Oil pressure and a ball screw both push this piston, and it swings a toothed output shaft. Stations are in mm from the output shaft's axis, with the piston centred.

- Cylinder: 70 bore, 19 of travel each way. Stops at −75 and +50; beyond +50 a 45 wide recess ends at 68.5.
- Worm: 25 shank, sealed near the valve end (left), then 24; 6 mm balls on a 12.5 radius, lead 11.2, 1.5 turns centred at 8.5.
- Ball return tube: 8 mm legs, 12.5 to either side of the axis at −0.3 and 17.3, ending 9 above it. A clamp holds it with M4 screws 17 from its middle.
- Output teeth: module 5, 25°, three teeth; rack reference line 26.3 from the axis, leaning 6°.

Pressure is 100 bar on either side, or 33.6 kN at the teeth. 3,000 a year; no thread grinder.

Teeth and ball track need a hard skin over a tough core: 16MnCr5, forged, cut, case-hardened and ground, with the track lapped.

The body is 69.94 mm across and runs from −56 to 28. Grooves for the outer and the shank's slide ring share one station at −51.5, so all the room beyond them is one pressure chamber. A face at 31 meets the right-hand stop, and a 38 mm nose runs on into the recess.

The rack is cut into a flat 30.4 mm from the axis, which stands parallel to the output shaft. Its three gaps lean 6° to that flat and have 1 mm root radii. At least 4 mm of wall remains between its roots and the bore.

The return tube sits on a second flat, a quarter turn from the rack. The back, which takes the teeth's thrust, thus bears on its whole length. The tube's 8.3 mm holes narrow to 6.6 mm for the balls. Reliefs at both ends of the track let the tool run out.

The part in CadQuery (millimetres):

```python
"""Rack piston. The guide's flat looks along its x, and the rack along its y."""

from math import asin, cos, pi, radians, sin, tan
import cadquery as cq

BORE = 70
LEAD = 11.2
MODULE = 5
PRESSURE_ANGLE = 25
TOOTH_PITCH = pi * MODULE
LEAN = 6
RACK_PITCH, RACK_TIP = 26.3, 30.4  # from the worm's axis; the tips don't lean, so the contact ratio is 1.17 all across
RACK_ROOT_R = 1  # the tip radius of the hob
BALL = 6
TRACK_R = 12.5
ARCH_R = 3.2
ARCH_END = 60
CIRCUIT_X = 8.5
CIRCUIT_TURNS = 1.5
RACE_SHIFT = (ARCH_R - BALL / 2) * cos(pi / 4)  # of each arc's centre from the ball's, along and across the axis
TRACK_SHIFT = RACE_SHIFT - 0.013  # the helix narrows the way by that much
LEG_X = CIRCUIT_TURNS * LEAD / 2 + 0.4  # each leg of the guide from the circuit's middle
LEGS = [(TRACK_R, CIRCUIT_X - LEG_X), (-TRACK_R, CIRCUIT_X + LEG_X)]
GUIDE_FOOT = 9
GUIDE_HOLE, GUIDE_PLAY, BALL_WAY, GUIDE_FLAT = 8.3, 0.1, 6.6, 19  # the flat is on top, so the piston's back bears on its whole length
CLAMP_SCREW = 17
CLAMP_SKEW = 20
CLAMP_TAP = 6.5
CLAMP_DRILL = 8
CLAMP_SCREWS = [(s * CLAMP_SCREW * cos(radians(CLAMP_SKEW)), CIRCUIT_X + s * CLAMP_SCREW * sin(radians(CLAMP_SKEW))) for s in (1, -1)]
PISTON_R, PISTON_X, LAND_X, NOSE_R, PISTON_NOSE_X = BORE / 2 - 0.03, (-56, 28), (-33, 22), 19, 46
STOP_R, STOP_X = 29, 31  # the face that meets the shoulder in the cylinder
PISTON_OUTSIDE = [(PISTON_R - 1, PISTON_X[0]), (PISTON_R, PISTON_X[0] + 1), (PISTON_R, PISTON_X[1] - 1), (PISTON_R - 1, PISTON_X[1]),
                  (STOP_R, PISTON_X[1]), (STOP_R, STOP_X), (NOSE_R, STOP_X), (NOSE_R, PISTON_NOSE_X - 1), (NOSE_R - 1, PISTON_NOSE_X)]
MOUTH_R, MOUTH_X, NUT_R, NUT_X, NUT_RELIEF_R, NUT_RELIEF_X = 12.6, -44, 13, (-8, 26), 16, -26
PISTON_BORE = [(MOUTH_R + 0.5, PISTON_X[0]), (MOUTH_R, PISTON_X[0] + 1), (MOUTH_R, MOUTH_X), (NUT_R, MOUTH_X + 1), (NUT_R, NUT_X[1]),
               (NUT_RELIEF_R, NUT_X[1]), (NUT_RELIEF_R, PISTON_NOSE_X)]
PISTON_SEAL_X = -51.5
SEAL_GROOVE_W = 3.2
PISTON_GROOVE_D = 63
ROD_GROOVE_D = 32
WORM_D = 24


def turned(points):
    """Revolves an outline; its ends are joined to the axis."""
    points = [(0, points[0][1])] + points + [(0, points[-1][1])]
    return cq.Workplane("XZ").polyline(points).close().revolve()


def ring(d0, d1, z0, z1):
    return cq.Workplane("XY", origin=(0, 0, z0)).circle(d1 / 2).circle(d0 / 2).extrude(z1 - z0)


def groove(d0, d1, middle, width):
    return ring(d0, d1, middle - width / 2, middle + width / 2)


def arch(r, shift, side):
    """A groove's section for balls that run at radius r; it opens outward (side 1) or inward (-1), and its shoulders fall away straight."""
    def spot(angle, beyond=0, flank=1):
        return (r + side * (shift - ARCH_R * cos(angle) + beyond * sin(angle)),
                flank * (ARCH_R * sin(angle) + beyond * cos(angle) - shift))

    shoulder = radians(ARCH_END)
    return (
        cq.Workplane("XZ")
        .moveTo(*spot(shoulder, 2, -1))
        .lineTo(*spot(shoulder, 0, -1))
        .threePointArc(spot(pi / 4, 0, -1), spot(asin(shift / ARCH_R)))
        .threePointArc(spot(pi / 4), spot(shoulder))
        .lineTo(*spot(shoulder, 2))
        .close()
    )


def ball_track(side, turns):
    # turned to 0.01 and lapped after hardening, in place of thread grinding
    helix = cq.Workplane(obj=cq.Wire.makeHelix(LEAD, LEAD, TRACK_R))
    one = arch(TRACK_R, TRACK_SHIFT, side).sweep(helix, isFrenet=True)
    return [one.translate((0, 0, CIRCUIT_X + k * LEAD)) for k in turns]


root, length = RACK_PITCH - 1.25 * MODULE, PISTON_NOSE_X - LAND_X[0]
half = lambda y: TOOTH_PITCH / 4 + (y - RACK_PITCH) * tan(radians(PRESSURE_ANGLE))

piston = (
    turned(PISTON_OUTSIDE)
    .edges(cq.selectors.RadiusNthSelector(1)).edges("<Z").fillet(1)  # where the nose meets the stop face
    .cut(turned(PISTON_BORE))
    .cut(groove(PISTON_GROOVE_D, BORE, PISTON_SEAL_X, SEAL_GROOVE_W))
    .cut(groove(WORM_D, ROD_GROOVE_D, PISTON_SEAL_X, SEAL_GROOVE_W))
    .cut(ring(WORM_D, 2 * NUT_RELIEF_R, NUT_RELIEF_X, NUT_X[0]))
)
for turn in ball_track(-1, range(-2, 2)):
    piston = piston.cut(turn)

# the rack on its flat
piston = piston.cut(
    cq.Workplane("XY")
    .box(BORE, BORE, length, centered=(True, False, False))
    .translate((0, RACK_TIP, LAND_X[0]))
    .rotate((0, 0, 0), (0, 0, 1), LEAN)
)
gap = (
    cq.Workplane("YZ", origin=(-BORE / 2, 0, 0))
    .polyline([(root, half(root)), (root, -half(root)), (RACK_TIP + 3, -half(RACK_TIP + 3)), (RACK_TIP + 3, half(RACK_TIP + 3))])
    .close()
    .extrude(BORE)
    .edges("|X and <Y")
    .fillet(RACK_ROOT_R)
)
for k in (-1, 0, 1):
    piston = piston.cut(gap.translate((0, 0, k * TOOTH_PITCH)))

# the ball guide's flat and holes
piston = piston.cut(
    cq.Workplane("XY", origin=(GUIDE_FLAT, 0, LAND_X[0]))
    .box(BORE, BORE, LAND_X[1] - LAND_X[0], centered=(False, True, False))
)
piston = (
    piston.copyWorkplane(cq.Workplane("YZ", origin=(GUIDE_FLAT, 0, 0)))
    .pushPoints(LEGS).circle(GUIDE_HOLE / 2).cutBlind(-(GUIDE_FLAT - GUIDE_FOOT + GUIDE_PLAY))
    .pushPoints(LEGS).circle(BALL_WAY / 2).cutBlind(-GUIDE_FLAT)
    .pushPoints(CLAMP_SCREWS).circle(4 / 2).cutBlind(-CLAMP_TAP)
    .pushPoints(CLAMP_SCREWS).circle(3.3 / 2).cutBlind(-CLAMP_DRILL)
)

result = piston
```
